The wheels of our tracked rover are each built from two equal discs, held with their inner faces 18 mm apart by three hexagon posts. Design the disc.

From the axle's centre: the track's running surface is at 19 mm, and the posts take M2 screws at a radius of 9 mm, 120° apart, with heads 3.8 mm across. A ball bearing sits in the middle, 10 mm outside, with a flange of 11.6 mm that rests on the disc's outer face. It must not work loose, nor be squeezed until it runs stiff.

Guide horns on the track pass between the discs, 0.9 mm from each. A wheel carries up to 42 N. The rover has ten wheels, so this is 30,000 discs a year, for dry and gritty ground. Weight matters.

At 30,000 a year a flat disc belongs in a press tool. It is punched from 2 mm 5052, 38 mm across, and anodised.

The bearing's seat is the one close size, so it is reamed to 9.99 mm. That is a light press on the 10 mm ring and leaves the balls their play. The bearing's flange takes side load, so the press needn't.

Three 2.2 mm holes take the post screws. Their heads clear the bearing's flange by 1.3 mm. Between them lie three oval windows, about 10.4 by 5.7 mm, which save weight where little load passes. They leave a rim 3.7 mm deep to roll on the track, and 4.5 mm of metal round the bearing. The disc is the same on both faces, so it fits either side of a wheel.

The part in FreeCAD (millimetres):

```python
"""Wheel disc."""

import math

import FreeCAD as App
import Part
from FreeCAD import Vector

SHEET = 2
M2_HOLE = 2.2
WHEEL_D = 38
PILLAR_R = 9
WINDOW_R, WINDOW_SIDE, WINDOW_END = 12.4, (3.6, 7), (7.6, 1.8)  # the oval's corners: half diagonal, radius
BEARING_SEAT = 9.99


def rounded_polygon(corners):
    """A face through corners (x, y, radius)."""
    points = [Vector(x, y, 0) for x, y, r in corners]
    arcs = []
    for i, (x, y, r) in enumerate(corners):
        corner = points[i]
        back = (points[i - 1] - corner).normalize()
        ahead = (points[(i + 1) % len(points)] - corner).normalize()
        half = back.getAngle(ahead) / 2
        reach = r / math.tan(half)
        middle = corner + (back + ahead).normalize() * (r / math.sin(half) - r)
        arcs.append((corner + back * reach, middle, corner + ahead * reach))
    edges = []
    for i, arc in enumerate(arcs):
        edges.append(Part.Arc(*arc).toShape())
        edges.append(Part.LineSegment(arc[2], arcs[(i + 1) % len(arcs)][0]).toShape())
    return Part.Face(Part.Wire(edges))


def window_corners():
    """A disc's oval window, as a rhombus with round corners."""
    (across, side_r), (along, end_r) = WINDOW_SIDE, WINDOW_END
    return [(WINDOW_R + across, 0, side_r), (WINDOW_R, along, end_r), (WINDOW_R - across, 0, side_r), (WINDOW_R, -along, end_r)]


disc = Part.makeCylinder(WHEEL_D / 2, SHEET)
disc = disc.cut(Part.makeCylinder(BEARING_SEAT / 2, SHEET))

hole = Part.makeCylinder(M2_HOLE / 2, SHEET, Vector(PILLAR_R, 0, 0))
for angle in (0, 120, 240):
    disc = disc.cut(hole.rotated(Vector(0, 0, 0), Vector(0, 0, 1), angle))

window = rounded_polygon(window_corners()).extrude(Vector(0, 0, SHEET))
for angle in (60, 180, 300):
    disc = disc.cut(window.rotated(Vector(0, 0, 0), Vector(0, 0, 1), angle))

result = disc
Part.show(result)
```
